In a powered ankle prosthesis a leaf spring is held by its root on a foot bracket. Design the piece that holds it down from above.

Measure from the root's top face and from the line straight under the ankle axis. The root is 28 mm wide, 6 thick and flat from 10.5 behind the line to 20 ahead of it. It has four plain 5.5 mm holes, 7.5 to either side, 5 behind and 8 ahead. The bracket's 6 mm base below has matching holes, countersunk underneath for M5.

Each step presses the leaf down with 3.1 kN, 41 ahead of the line; heel strike lifts it there with 1.2 kN. The leaf should hardly bend at its holes. Bracket cheeks stand 29.2 apart, and a rocker swings 9.8 above the root. It is worn, so mass counts. We need 500 a year.

The screws can only come from below, so this piece has to hold their threads. Between root and rocker there are 9.8 mm; a block 8 mm thick gives an M5 thread 1.6 diameters in aluminium 7075 and leaves 1.8 mm free. Pivoting on the bed's front edge, the 3.1 kN pull about 1.1 kN on each rear screw. Heel strike pulls harder: its 1.2 kN pivot the leaf on the root's rear edge, 51.5 mm behind, and put about 1.5 kN on each front screw. That is the load that screws and threads must bear.

The block covers the whole root, 28 × 30.5 mm. Its front edge thus presses 11 mm ahead of the front holes, and the leaf starts to bend there instead of at the holes. Bending in the clamp falls to nothing toward that edge, so its top slopes from 8 to 4 mm over the last 7 mm, which saves mass. The lower front and rear edges have a radius of 1 mm, so that no sharp corner bites the spring.

The side view is milled over the full width in one pass, and the four holes are tapped through in a jig.

The part in build123d (millimetres):

```python
"""Spring clamp. Holds the threads, and presses the spring's root onto its bed ahead of the holes, so that the leaf hardly bends there."""

from build123d import *

PITCH = {2.5: 0.45, 3: 0.5, 4: 0.7, 5: 0.8, 6: 1}
SPRING_WIDTH = 28
ROOT_REAR = -10.5
ROOT_FRONT = 20
ROOT_SCREWS = [(x, y) for x in (-7.5, 7.5) for y in (-5, 8)]
CLAMP_THICK = 8
CLAMP_NOSE = 4
CLAMP_TAPER = 7
CLAMP_LIP = 1
DOWNWARD = (Align.CENTER, Align.CENTER, Align.MAX)


def drilled(d, depth):
    Cylinder(d / 2, depth, align=DOWNWARD, mode=Mode.SUBTRACT)


def tapped(d, depth, through=False):
    drilled(d, depth)
    if not through:
        drilled(d - PITCH[d], depth + 2 * PITCH[d])


def rounded(corners):
    """A face from (x, y) or (x, y, radius) corners."""
    with BuildSketch() as sketch:
        with BuildLine():
            Polyline(*(corner[:2] for corner in corners), close=True)
        make_face()
        for corner in (corner for corner in corners if len(corner) > 2):
            fillet(sketch.vertices().sort_by_distance(corner[:2])[0], corner[2])
    face = sketch.face()
    return face if face.normal_at().Z > 0 else -face


side_view = rounded([(ROOT_REAR, 0, CLAMP_LIP), (ROOT_FRONT, 0, CLAMP_LIP), (ROOT_FRONT, CLAMP_NOSE, 1), (ROOT_FRONT - CLAMP_TAPER, CLAMP_THICK, 3), (ROOT_REAR, CLAMP_THICK, 1)])
with BuildPart() as part:
    extrude(Plane.YZ * side_view, amount=SPRING_WIDTH / 2, both=True)
    with Locations(*((x, y, CLAMP_THICK) for x, y in ROOT_SCREWS)):
        tapped(5, CLAMP_THICK, through=True)

result = part.part
```
